Two padded upper-arm cuffs hang from one sliding block on a therapy machine, one for each side. Design what links them. Datum: middle of the block's underside; x along the rail, y across. The block covers 30 × 54, and its four M4 screws come down at (±9.5,±22), reaching 5 mm below it. The cuffs' seats are level, 43 below the datum, centred at y ±165. Each is held by two M5 studs, 17 either side of its centre along y, with nuts from below. The cuffs bulge inwards to y ±68 at 28 above their seats. Only one side is used at a time. The worst load is 150 N leaned on one cuff. Patients touch it, and staff wipe it with disinfectant. We build 200 a year.

The load sits far out on one side, so this is a beam in bending. A strip of S235, 45 wide and 5 thick, does it in one piece. It is weakest at the block's outer screw holes, where 37 mm of width is left: 150 × (165 − 22) = 21.5 N m over 154 mm³ is 139 MPa, against a yield of 235.

The strip is laser cut and joggled down 43 mm on each side, which leaves it 394 mm across. It slopes between y 42 and 76. The middle therefore stays flat under the whole block, and the slope passes clear of the bulging cuffs. The inner bend radius is 5, equal to the thickness.

Five millimetres also gives the M4 screws enough thread, tapped straight into the strip, so no nuts are needed there. The cuffs' studs pass through 5.5 mm holes. Corners are rounded by 8 for patients' sleeves and skin, and powder coat stands the wiping.

CAD program (FreeCAD, mm):

```python
"""Upper carrier."""

import math
import FreeCAD as App
import Part
from FreeCAD import Vector

BLOCK_SCREWS = [(x, y) for x in (-9.5, 9.5) for y in (-22, 22)]
CARRIER_T, CARRIER_W, CARRIER_BEND = 5, 45, 5
UPPER_CUFF_Y = 165
UPPER_DROP = 43
UPPER_KNEES = (42, 76)
CARRIER_OVER = 32
TRAY_STUDS = 34
CLEARANCE = {2: 2.4, 3: 3.4, 4: 4.5, 5: 5.5, 6: 6.6, 8: 9}
SIDES = (-1, 1)


def turn_at(a, b, c):
    """The angle by which a path turns left at b, in radians."""
    return (math.atan2(c[1] - b[1], c[0] - b[0]) - math.atan2(b[1] - a[1], b[0] - a[0]) + math.pi) % (2 * math.pi) - math.pi


def rounded_path(corners):
    """Lines through corners (y, z, radius), with arcs where a radius is given."""
    points = [Vector(-CARRIER_W / 2, y, z) for y, z, r in corners]
    stops, count = [], len(corners)
    for k, corner in enumerate(corners):
        here, r = points[k], corner[2]
        if r:
            after = (k + 1) % count
            back, on = (points[k - 1] - here).normalize(), (points[after] - here).normalize()
            half = abs(turn_at(corners[k - 1], corner, corners[after])) / 2
            middle = (back + on).normalize()
            stops.append((here + back * (r * math.tan(half)), here + middle * (r * (1 / math.cos(half) - 1)), here + on * (r * math.tan(half))))
        else:
            stops.append((here,))
    edges = []
    for k, stop in enumerate(stops):
        if len(stop) == 3:
            edges.append(Part.Arc(*stop).toShape())
        following = stops[(k + 1) % count][0]
        if (stop[-1] - following).Length > 1e-6:
            edges.append(Part.LineSegment(stop[-1], following).toShape())
    return Part.Wire(edges)


def shifted(corners, by):
    """An open path, moved to its left."""
    moved = []
    for k, corner in enumerate(corners):
        a, b = corners[max(k - 1, 0)], corners[max(k, 1)]
        turn = turn_at(a, corner, corners[k + 1]) if 0 < k < len(corners) - 1 else 0
        normal, reach = math.atan2(b[1] - a[1], b[0] - a[0]) + math.pi / 2 + turn / 2, by / math.cos(turn / 2)
        moved.append((corner[0] + reach * math.cos(normal), corner[1] + reach * math.sin(normal), corner[2] and corner[2] - by * math.copysign(1, turn)))
    return moved


def strip(corners, thickness):
    """The section of a bent strip about its centre line."""
    return Part.Face(rounded_path(shifted(corners, thickness / 2) + shifted(corners, -thickness / 2)[::-1]))


def tray_studs(y):
    return [(0, side * y + k * TRAY_STUDS / 2) for side in SIDES for k in SIDES]


def hole(x, y, radius):
    """A cylinder right through the carrier's height."""
    return Part.makeCylinder(radius, UPPER_DROP + CARRIER_T + 2, Vector(x, y, -UPPER_DROP - CARRIER_T - 1))


UPPER_CARRIER = [(side * y, z, r) for side in SIDES for y, z, r in ((UPPER_CUFF_Y + CARRIER_OVER, -UPPER_DROP - CARRIER_T / 2, 0), (UPPER_KNEES[1], -UPPER_DROP - CARRIER_T / 2, CARRIER_BEND + CARRIER_T / 2), (UPPER_KNEES[0], -CARRIER_T / 2, CARRIER_BEND + CARRIER_T / 2))[::-side]]

carrier = strip(UPPER_CARRIER, CARRIER_T).extrude(Vector(CARRIER_W, 0, 0))

# round the four corners of the ends
end_y = UPPER_CUFF_Y + CARRIER_OVER
corner_edges = [e for e in carrier.Edges if abs(abs(e.CenterOfMass.y) - end_y) < 0.01 and e.BoundBox.ZLength > 1]
carrier = carrier.makeFillet(8, corner_edges)

holes = [hole(x, y, 2) for x, y in BLOCK_SCREWS]  # M4
holes += [hole(x, y, CLEARANCE[5] / 2) for x, y in tray_studs(UPPER_CUFF_Y)]
carrier = carrier.cut(holes)

result = carrier
Part.show(result)
```
